The hinged cuff of a jumping boot turns on two of these, one on each side of the ankle, so 80,000 are needed a year for 40,000 boots. Counted inward from the floor of a recess in the cuff's outer face, it passes 2.9 mm of cuff with a 9.3 mm hole, then 2.2 mm of shell with a 9.1 mm hole. The cuff's recess is 23.6 mm across and 1.4 mm deep. On the inside a washer with a 5.3 mm bore, 15 mm across and 1.2 mm thick, lies in the shell's recess, with soft padding behind it. The cuff must stay free to tilt for the life of the boot, while a pull of 100 N may come on one side. It is in plain view, is used outdoors, and is never taken apart.

A permanent joint that must not clamp what it joins calls for a shouldered rivet. It is cold-headed from C10C steel, which is soft enough to upset and roll, then zinc plated by 8 µm and painted black.

The shoulder is 9 mm across and 5.5 mm long. Cuff and shell together are 5.1 mm, so 0.4 mm of play is left however hard the tail is set, because the washer seats on the shoulder's end and not on plastic. At 100 N the shoulder bears on the shell with 100 / (9 × 2.2) = 5 MPa.

The head is 23 mm across and 2.8 mm high with a bevelled rim. It fills the recess and spreads sideways pull over the cuff. Beyond the shoulder a 5 mm shank passes the washer. Its end is hollow, with a 3.5 mm bore, and as made it stands about 2.8 mm past the washer, enough to roll out to 7.5 mm.

CAD program (FreeCAD, mm):

```python
"""Cuff rivet, drawn as set, with its tail rolled over.

As made, the tail is straight, 5 mm across, and ends 2.8 mm past the washer.
z = 0 is the underside of the head; z points outward, so the shank runs to -z, into the boot.
"""

import FreeCAD as App
import Part
from FreeCAD import Vector

PIVOT_OUT = 43.3
PIVOT_IN = 37.8
CAP_D, CAP_T, SHOULDER_D, SHANK_D = 23, 2.8, 9, 5
CUFF_WASHER = (5.3, 15, 1.2)
RIVET_BORE, ROLL_OUT, ROLL_HIGH = 0.7, 1.5, 0.16  # the hollow tail's bore, and the width and height of its roll, in shank diameters
RIVET_HEAD = [(0, CAP_T), (CAP_D / 2 - 2, CAP_T), (CAP_D / 2 - 0.6, CAP_T - 0.6), (CAP_D / 2, CAP_T - 2), (CAP_D / 2, 0), (SHOULDER_D / 2, 0),
              (SHOULDER_D / 2, PIVOT_IN - PIVOT_OUT), (SHANK_D / 2, PIVOT_IN - PIVOT_OUT)]
RIVET_GRIP = PIVOT_OUT - PIVOT_IN + CUFF_WASHER[2]
head = RIVET_HEAD
d = SHANK_D
grip = RIVET_GRIP

r, bore, out, high = d / 2, RIVET_BORE * d / 2, ROLL_OUT * d / 2, ROLL_HIGH * d
profile = head + [(r, -grip), (out, -grip), (out, -grip - high), (bore, -grip - high), (bore, r / 2 - grip), (0, r - grip)]
outline = Part.makePolygon([Vector(x, 0, z) for x, z in profile + profile[:1]])
rivet = Part.Face(outline).revolve(Vector(0, 0, 0), Vector(0, 0, 1), 360)

result = rivet
Part.show(result)
```
